A cart's control gear is wired on the bench and then lifted into its box as one unit. This part carries the gear.

Datum: centre of the four posts, x along the box.

- Posts: four, 19 mm in diameter and 15 mm long, tapped M6, at x ±160, y ±60. They hang from the deck.
- Contactor, 40 × 76 mm: two M4 screws 62 mm apart across the box.
- Motor controller, 150 × 100 mm: four M4 screws on 136 × 84 mm.
- Radio receiver, 70 × 120 mm: two M4 screws 108 mm apart across the box.
- Circuit board, 160 × 100 mm: six M3 spacers, at x ±75, y ±45 and x 0, y ±27 from its own centre.
- Together they weigh about 1.5 kg. Only their front is reachable once the unit is in place.
- The unit enters through a hatch of 500 × 260 mm.
- The cart travels on rails, so expect vibration.
- 40 are needed a year.

The gear must be fixed from the front alone, so every device screws into threads in the plate itself. That calls for some thickness: 4.8 mm of S235 gives an M4 screw almost seven turns. The plate is laser cut and then tapped. It is zinc plated, because paint would clog the threads and insulate the controller's foot.

At 490 × 150 mm it passes the 500 mm hatch with 5 mm at each end. The devices stand in one row: contactor at x −190, controller at −80, board at 85 and receiver at 208. The board ends 8 mm short of the receiver.

Four 6.6 mm holes take the M6 post screws. They lie at y ±60, outside the controller and the board, whose edges are at ±50. A driver can therefore reach them with all the gear mounted.

The model, in OpenSCAD:

```openscad
// Gear plate.

$fn = 96;
eps = 0.01;

T_MOUNT = 4.76;
CLEAR_6 = 6.6;
GEAR_PLATE = [490, 150];
GEAR_PLATE_R = 5;
GEAR_POSTS = [320, 120];
CONTACTOR_X = -190;
CONTROLLER_X = -80;
BOARD_X = 85;
RECEIVER_X = 208;
CONTACTOR_HOLES = [[0, -31], [0, 31]];
RECEIVER_HOLES = [[0, -54], [0, 54]];
CONTROLLER_HOLES = [for (x = [-68, 68], y = [-42, 42]) [x, y]];
BOARD_HOLES = [for (p = [[-75, 45], [0, 27], [75, 45]], s = [-1, 1]) [p[0], s * p[1]]];

// Hole centres on a rectangle.
function corners_of(size) =
    [for (x = [-size[0] / 2, size[0] / 2], y = [-size[1] / 2, size[1] / 2]) [x, y]];

// Hole centres moved along x.
function shifted(at, holes) = [for (p = holes) [at + p[0], p[1]]];

// [thread, places]
GEAR_TAPS = [
    [4, concat(shifted(CONTACTOR_X, CONTACTOR_HOLES),
               shifted(CONTROLLER_X, CONTROLLER_HOLES),
               shifted(RECEIVER_X, RECEIVER_HOLES))],
    [3, shifted(BOARD_X, BOARD_HOLES)]
];

module rounded_rectangle(size, r) {
    offset(r = r)
        square([size[0] - 2 * r, size[1] - 2 * r], center = true);
}

module holes(d, places) {
    for (p = places)
        translate([p[0], p[1], -eps])
            cylinder(d = d, h = T_MOUNT + 2 * eps);
}

difference() {
    linear_extrude(height = T_MOUNT)
        rounded_rectangle(GEAR_PLATE, GEAR_PLATE_R);
    holes(CLEAR_6, corners_of(GEAR_POSTS));
    for (tap = GEAR_TAPS)
        holes(tap[0], tap[1]);
}
```
